Ball of the thumb for an artificial hand: it swings on the palm and carries the thumb. Ten a year, indoors.

Datum: the swing axis (z) at the seat, a rubber washer of 9.5 mm radius; x points to the little finger, y to the palm side.

- Pivot: 6.5 mm shoulder screw, head underside at z = 19. Under it sits a 10 mm spring, 10 mm long, pressing with 98 N.
- A fixed lug, 4.7 to 8.7 mm out, 60° wide and 4 mm high, must limit the swing to 70°. It stands from 115° to 175°, counted from x toward y. From the place given here the thumb swings clockwise, seen from above.
- Palm walls stand 12.5 mm from the axis, behind and on the little finger's side, under a roof at z = 56.
- Thumb pin: 3 x 14 mm at (-35, -3, 36), along (0.72, -0.50, 0.48). The thumb's tongue is 9.2 mm wide, holds a 6 mm return spring and bends 60°; its end face lies 4 mm from the pin, tipped 20° to the back.
- A tendon pulling 40 N enters at (-12, -1, 27).
- The thumb's wires, a lead 1.2 mm thick, pass the pin's end on the little finger's side. Beside them a bend gauge, 0.9 x 0.3 x 4 mm, is bonded into this part.
- A 1 mm sensor sleeve wraps the outside; its stiff islands, 4 to 6 mm across, need flat support.
- Push on the thumb: 4 N, 70 mm out.

Two axes at an odd angle, a tendon's way between them and a rounded outside make this a piece for printing, in PA12. Only the pin's hole is reamed, to 2.95 mm through both cheeks, so that it grips the pin.

The hub is 9 mm high with a bore of 6.8 mm. Above it a well of 10.6 mm holds the spring, which ends level with the screw's head: 9 + 10 = 19 mm. The well opens out at the top for the head and a key. In the hub's underside a curved pocket, 4.5 mm deep, takes the lug. It is about 131° long, the lug's 60° plus the swing, so its ends are the stops.

The fork is 9.7 mm wide, for the 9.2 mm tongue, and two sloped faces on it stop the thumb. A straight hole leads the tendon to it.

The sleeve's islands wouldn't lie on a round surface, so seven flat lands carry them. Four round-headed studs button the sleeve on. One groove takes its wires, and another, at the fork, the thumb's wires and the bend gauge.

CAD program (CadQuery, mm):

```python
"""Thumb base.

It is drawn where it stands in the hand: the swing axis is at x = -24, y = 13, and the seat, the brief's z = 0, at z = 25.
The palm's shelf lies 1 mm lower, under the washer. The axes point as in the brief.
"""

import math
import cadquery as cq

GAP = 0.15                          # play of the sleeve under a stud's head
SLIP = 0.3
FAR = 60                            # length of cuts that run right out of a piece
THUMB_RANGE = 60
ROOT_SLOPE = -20                    # lean of the segment's inner end face
FACE_OFFSET = 4                     # pin to the end faces, which are the stops
PIN_TIGHT = 2.95
FORK_W = 9.7
FORK_R = 5.8
CHANNEL_W, CHANNEL_PALM = 6, 5
TENDON_Y = 4
NOTCH_W, LIP_DOWN, LIP_R = 2, 4.5, 1.5              # in a bent joint the tendon runs through a notch in the fork, over a round lip
WIRE_D = 0.6
COIL_R = 2.7
LEG = 9
LEAD_FLOOR = 6.5
LEAD_GROOVE_W = 2
LEAD_BEND_R = 6
PAD_ROOM = 4.8
GAUGE_REACH = (11, 8)
KNUCKLE_W = 15
FOLD_ROOM = 17.5                                    # the tendon's notch runs so far from the pin to the palm side
WIDE = 16
THUMB_AT, THUMB_TURN, THUMB_SPREAD, THUMB_LEAN = (-59, 10, 61), 35, -29, -25
LINER_D = 2
SWING_AT = (-24, 13)
SWING_RANGE = 70
SHELF_Z = 24
THENAR_ROWS = (
    (25, -49, -14, 3.5, 22.5, 13, 2.3, 2.3),
    (29, -52, -13.5, 2, 23.5, 12, 2.3, 2.3),
    (40, -58, -14, 1.5, 24, 12, 2.4, 2.4),
    (47, -63, -22, 1, 23.5, 11, 2.5, 2.5),
    (54, -67, -36, 0, 22, 10, 2.5, 2.5),
    (61, -70, -45, -1, 20.5, 9, 2.5, 2.5),
    (72, -72, -51, -2, 19, 8, 2.5, 2.5),
)
PIVOT_D = 6.5
PIVOT_LENGTH = 20
HUB_H = 9
FRICTION_T = 1
LUG_R, LUG_ANGLE, LUG_H = (4.7, 8.7), (115, 175), 5  # the stop of the swing, on the shelf
SPRING_ROOM = 10.6
BASE_EYE = (-36, 12, 52)                            # where the tendon enters the thumb base
THENAR_PAD, THENAR_LEAD_WAY = (-50, 46), (-28, 21)   # x and z of the thenar film's pad; x and y of the end of its lead's open groove
SKIN, SEAM = 1, 0.4                                 # the sleeves are cut from flat sheet, laminated flat and wrapped on; each band is closed on itself with silicone
STUD_NECK = 2.4
STUD_HEAD = (3.6, 0.8)
THENAR_STUDS, THENAR_LAND = ((-42.5, 35), (-43, 51)), 4   # on both flanks of the thenar sleeve; how far they and its lands reach under it
THENAR_CREST, THENAR_LEAN, THENAR_TWIST = (-52.2, 12.7, 29), 31, 4   # where the thenar sleeve lies on the ball of the thumb, and how it leans
THENAR_HALF, THENAR_R, THENAR_LOW = 11.6, 9.5, -6
THENAR_HEMS = {-1: (32, ((-39, 31), (-39, 50), (-45, 66), (-51, 68))), 1: (25, ((-39, 31), (-39, 52), (-45, 56)))}   # behind and on the palm side: end of the roll, corners
PATCHES = {"Humidity sensor": 6, "Skin film": 6, "Pressure cell": 4, "Temperature cell": 4}   # diameters of the islands of a film, and of its pad
PATCH_T = 0.15
THENAR_SENSORS = ((5, 11.5), (16, 20.5), (20, 7))   # in the blank: along the crest, and across it toward the back
THENAR_CELLS = {"Pressure cell": ((5, -11), (14, -11)), "Temperature cell": ((14, 0),)}
X, Y, Z = cq.Vector(1, 0, 0), cq.Vector(0, 1, 0), cq.Vector(0, 0, 1)


def sin(degrees):
    return math.sin(math.radians(degrees))


def cos(degrees):
    return math.cos(math.radians(degrees))


def tan(degrees):
    return math.tan(math.radians(degrees))


def shift(*point):
    return cq.Location(cq.Vector(*point))


def turn(axis, angle):
    return cq.Location(cq.Vector(0, 0, 0), axis, angle)


def blend(rows, run, s):
    """The row at s, on curves that pass through the rows (which stand at run) and never overshoot them."""
    def rate(k):
        return [(b - a) / (run[k + 1] - run[k]) for a, b in zip(rows[k], rows[k + 1])]

    def slope(k):
        before, after = rate(max(k - 1, 0)), rate(min(k, len(rows) - 2))
        return [2 * p * q / (p + q) if p * q > 0 else 0 for p, q in zip(before, after)]

    k = min(sum(start <= s for start in run) - 1, len(rows) - 2)
    h = run[k + 1] - run[k]
    t = (s - run[k]) / h
    return tuple((1 + 2 * t) * (1 - t) ** 2 * a + t * (1 - t) ** 2 * h * p + t * t * (3 - 2 * t) * b + t * t * (t - 1) * h * q
                 for a, b, p, q in zip(rows[k], rows[k + 1], slope(k), slope(k + 1)))


def girth_point(row, angle):
    """The point of a row's outline at an angle from the middle of the back toward +x."""
    z, left, right, back, front, mid, n_back, n_front = row
    u, v = sin(angle), -cos(angle)
    n, depth = (n_front, front - mid) if v > 0 else (n_back, mid - back)
    r = (abs(u) ** n + abs(v) ** n) ** (-1 / n)
    return cq.Vector((left + right) / 2 + (right - left) / 2 * r * u, mid + depth * r * v, z)


def girth(row, count=24):
    points = [girth_point(row, 180 + 360 * k / count) for k in range(count)]
    return cq.Wire.assembleEdges([cq.Edge.makeSpline(points, periodic=True, parameters=list(range(count + 1)))])


def body(rows, count=18):
    """A smooth solid along z through the rows, lofted at even steps."""
    run = [0]
    for a, b in zip(rows, rows[1:]):
        run.append(run[-1] + math.hypot(b[0] - a[0], max(abs(q - p) for p, q in zip(a[1:5], b[1:5]))))
    return cq.Solid.makeLoft([girth(blend(rows, run, run[-1] * k / (count - 1))) for k in range(count)])


def rod(a, b, d, before=0):
    """A cylinder from a to b, lengthened at its start."""
    a, b = cq.Vector(a), cq.Vector(b)
    way = b - a
    return cq.Solid.makeCylinder(d / 2, way.Length + before, a - way.normalized() * before, way)


def sector(r, angle, height):
    """A piece of a ring about the z axis."""
    return (
        cq.Workplane("XZ")
        .moveTo((r[0] + r[1]) / 2, height / 2)
        .rect(r[1] - r[0], height)
        .revolve(angle[1] - angle[0], (0, 0, 0), (0, 1, 0))
        .rotate((0, 0, 0), (0, 0, 1), angle[0])
    )


def spot(place, *point):
    return cq.Vector(*(place * shift(*point)).toTuple()[0])


def knuckle_place():
    return shift(*THUMB_AT) * turn(Z, -THUMB_TURN) * turn(Y, THUMB_SPREAD) * turn(X, -THUMB_LEAN)


def face_point(lean, along):
    """(y, z) on an end face that leans toward the palm, measured from the foot of the pin."""
    return FACE_OFFSET * sin(lean) + along * cos(lean), FACE_OFFSET * cos(lean) - along * sin(lean)


def beyond_gable(half_width, reach):
    """What lies beyond a fork's two stop faces. Their ridge is rounded, to clear the next segment as it turns."""
    first, last = ROOT_SLOPE, ROOT_SLOPE + THUMB_RANGE
    ridge = face_point(first, FACE_OFFSET * tan(THUMB_RANGE / 2))
    back, palm = face_point(first, -reach), face_point(last, reach)
    return (
        cq.Workplane("YZ", origin=(-half_width, 0, 0))
        .polyline([back, ridge, palm, (FAR, palm[1]), (FAR, FAR), (back[0], FAR)])
        .close()
        .extrude(2 * half_width)
        .edges(cq.selectors.NearestToPointSelector((0, *ridge)))
        .fillet(FACE_OFFSET + 0.4 / (1 / cos(THUMB_RANGE / 2) - 1))
        .val()
    )


def fork_room():
    """Slot for the next tongue, pin hole, the channel for spring leg and tendon, and the tendon's notch."""
    slot = cq.Workplane("YZ", origin=(-FORK_W / 2, 0, 0)).circle(FORK_R).extrude(FORK_W)
    low, back = -LEG - 2, -COIL_R - WIRE_D / 2
    channel = (
        cq.Workplane()
        .box(CHANNEL_W, CHANNEL_PALM - back, FORK_R - low, centered=(True, False, False))
        .translate((0, back, low))
    )
    notch = (
        cq.Workplane("YZ", origin=(-NOTCH_W / 2, 0, 0))
        .polyline([(0, -LEG), (CHANNEL_PALM, -LEG), (CHANNEL_PALM, -LIP_DOWN), (FOLD_ROOM, -LIP_DOWN), (FOLD_ROOM, FORK_R), (0, FORK_R)])
        .close()
        .extrude(NOTCH_W)
        .edges(cq.selectors.NearestToPointSelector((0, CHANNEL_PALM, -LIP_DOWN)))
        .fillet(LIP_R)
    )
    pin = rod((KNUCKLE_W, 0, 0), (-KNUCKLE_W, 0, 0), PIN_TIGHT)
    return slot.union(channel).union(pin).union(notch).val()


def lead_room(length, d):
    """The groove for the skin's lead in a flank, up to a round room at the pin."""
    return (
        cq.Workplane("YZ", origin=(LEAD_FLOOR, 0, 0))
        .circle(d / 2)
        .extrude(WIDE / 2)
        .moveTo(0, -length / 2)
        .rect(LEAD_GROOVE_W, length)
        .extrude(WIDE / 2)
        .val()
    )


def stud(skin, root):
    """Reaches so far under the inner face of a skin of this thickness."""
    return (
        cq.Workplane(origin=(0, 0, skin + GAP))
        .circle(STUD_HEAD[0] / 2)
        .extrude(STUD_HEAD[1])
        .faces(">Z")
        .edges()
        .fillet(STUD_HEAD[1] - 0.1)
        .union(rod((0, 0, -root), (0, 0, skin + GAP), STUD_NECK))
        .val()
    )


def make_thumb_base():
    """The ball of the thumb: a hub on the palm's shelf, and the fork of the thumb's knuckle."""
    place, hub_low = knuckle_place(), SHELF_Z + FRICTION_T
    blank, studs, patches = thenar_form()
    part = cq.Workplane(obj=body(THENAR_ROWS))
    for at in studs:
        part = part.union(stud(SKIN, THENAR_LAND).moved(skin_place(blank, at)))
    for kind, spots in patches.items():
        for at in spots:
            land = patch_place(blank, kind, at)
            part = part.union(rod((0, 0, -THENAR_LAND), (0, 0, 0), PATCHES[kind]).moved(land))
            part = part.cut(rod((0, 0, 0), (0, 0, SKIN), PATCHES[kind] + SEAM).moved(land))
    part = part.cut(beyond_gable(25, 16).moved(place))
    part = part.cut(fork_room().moved(place))
    part = part.cut(rod(BASE_EYE, spot(place, 0, TENDON_Y - 1, -LEG), LINER_D + 0.4, before=8))
    part = part.cut(lead_room(GAUGE_REACH[0] + 1, 2 * LEAD_BEND_R).moved(place))

    # room for the thenar film's pad, and the groove of its lead
    groove = THENAR_LEAD_WAY[0] - THENAR_PAD[0]
    pad_room = (
        cq.Workplane("XZ", origin=(THENAR_PAD[0], THENAR_LEAD_WAY[1], THENAR_PAD[1]))
        .circle(PAD_ROOM / 2)
        .extrude(-PAD_ROOM)
        .moveTo(groove / 2, 0)
        .rect(groove, LEAD_GROOVE_W)
        .extrude(-PAD_ROOM)
    )
    part = part.cut(pad_room)

    pivot = cq.Workplane(origin=(*SWING_AT, hub_low)).circle((PIVOT_D + SLIP) / 2).extrude(FAR)
    spring = cq.Workplane(origin=(*SWING_AT, hub_low + HUB_H)).circle(SPRING_ROOM / 2).extrude(FAR)
    mouth = cq.Solid.makeCone(SPRING_ROOM / 2 + 5, SPRING_ROOM / 2 + 8, 12, cq.Vector(*SWING_AT, hub_low + PIVOT_LENGTH - FRICTION_T - 0.5))
    lug_room = sector(
        (LUG_R[0] - SLIP, LUG_R[1] + SLIP),
        (LUG_ANGLE[0] - 0.3, LUG_ANGLE[1] + SWING_RANGE + 0.3),
        LUG_H - FRICTION_T + 0.5,
    ).translate((*SWING_AT, hub_low))
    return part.cut(pivot).cut(spring).cut(mouth).cut(lug_room)


def normal(point_at, along, across, step=0.2):
    return (point_at(along, across + step) - point_at(along, across - step)).cross(point_at(along + step, across) - point_at(along - step, across)).normalized()


def skin_place(blank, at):
    """On the inner face, looking outward."""
    return cq.Location(cq.Plane(blank.point_at(*at), normal=normal(blank.point_at, *at)))


def patch_place(blank, kind, at):
    """Under a flat island. On a roll of a sleeve only its rim touches."""
    place, r = skin_place(blank, at), PATCHES[kind] / 2
    floor = [spot(place.inverse, blank.point_at(at[0] + r * sin(angle), at[1] + r * cos(angle))).z for angle in range(0, 360, 90)]
    return place * shift(0, 0, min([0, *floor]) - PATCH_T)


class Flat:
    def __init__(self, place, corners):
        self.place, self.corners = place, corners


class Roll:
    def __init__(self, before, axis, length, angle, r):
        self.before, self.axis, self.length, self.angle, self.r = before, axis, length, angle, r


def in_blank(place, point):
    at = spot(place.inverse, point)
    return cq.Vector(at.x, at.y, 0)


def allowance(angle, r):
    return math.radians(angle) * (r + SKIN / 2)


def rolled(place, axis, angle, r):
    """Where the blank lies after a roll of so many degrees."""
    return place * axis * turn(Y, angle) * shift(-allowance(angle, r), 0, 0) * axis.inverse


def encloses(corners, point):
    crossings = [a.x + (b.x - a.x) * (point.y - a.y) / (b.y - a.y) for a, b in zip(corners, corners[1:] + corners[:1]) if (a.y > point.y) != (b.y > point.y)]
    return sum(x > point.x for x in crossings) % 2 == 1


class Blank:
    """Built as a sheet-metal piece is: a first flat, and flanges on it. Corners are given as they lie in the piece."""

    def __init__(self, place, *corners):
        self.flats, self.rolls = [Flat(place, [in_blank(place, corner) for corner in corners])], []

    def flange(self, flat, start, end, *hem, angle=90, r=THENAR_R):
        """Rolls the edge from start to end inward. The new flat goes on through the corners of hem."""
        a, b = in_blank(flat.place, start), in_blank(flat.place, end)
        out = (b - a).normalized().cross(Z)
        if encloses(flat.corners, (a + b) * 0.5 + out * SEAM):
            a, b, out, hem = b, a, out * -1, hem[::-1]
        axis = cq.Location(cq.Plane(a - Z * r, out, Z))
        place, first, last = rolled(flat.place, axis, angle, r), a + out * allowance(angle, r), b + out * allowance(angle, r)
        self.flats.append(Flat(place, [last, first, *[in_blank(place, corner) for corner in hem]]))
        self.rolls.append(Roll(flat, axis, (b - a).Length, angle, r))
        return self.flats[-1]

    @staticmethod
    def strip(roll):
        """The corners of what is rolled."""
        width = allowance(roll.angle, roll.r)
        return [spot(roll.axis, x, y, roll.r) for x, y in ((0, 0), (width, 0), (width, roll.length), (0, roll.length))]

    @property
    def parts(self):
        return [(flat.corners, flat) for flat in self.flats] + [(self.strip(roll), roll) for roll in self.rolls]

    def part_at(self, at):
        parts = self.parts
        for corners, part in parts:
            if encloses(corners, at):
                return part
        return min(parts, key=lambda pair: min((corner - at).Length for corner in pair[0]))[1]

    def point_at(self, along, across):
        at = cq.Vector(across, along, 0)
        part = self.part_at(at)
        if isinstance(part, Flat):
            return spot(part.place, at)
        angle = math.degrees(spot(part.axis.inverse, at).x / (part.r + SKIN / 2))
        return spot(rolled(part.before.place, part.axis, angle, part.r), at)


def on_flat(flat, point):
    """(along, across) in the blank."""
    at = in_blank(flat.place, point)
    return at.y, at.x


def thenar_form():
    """A saddle on the ball of the thumb, open toward the palm's recess. Most of its islands lie on its rolls, and all are without seats: they are bonded to lands of the thumb base."""
    place = shift(*THENAR_CREST) * turn(Y, -THENAR_LEAN) * turn(X, THENAR_TWIST) * turn(Z, -90) * turn(X, 90)
    half = THENAR_HALF - THENAR_R
    edges = {side: [spot(place, -side * half, along, 0) for along in (THENAR_LOW, top)] for side, (top, _) in THENAR_HEMS.items()}
    blank, studs = Blank(place, *edges[1][::-1], *edges[-1]), []
    for side, (_, hem) in THENAR_HEMS.items():
        y = THENAR_CREST[1] + side * THENAR_HALF
        flank = blank.flange(blank.flats[0], *edges[side], *[(x, y, z) for x, z in hem])
        studs += [on_flat(flank, (x, y, z)) for x, z in THENAR_STUDS]
    patches = {"Humidity sensor": THENAR_SENSORS, **THENAR_CELLS, "Skin film": [on_flat(flank, (THENAR_PAD[0], y, THENAR_PAD[1]))]}
    return blank, studs, patches


result = make_thumb_base()
```
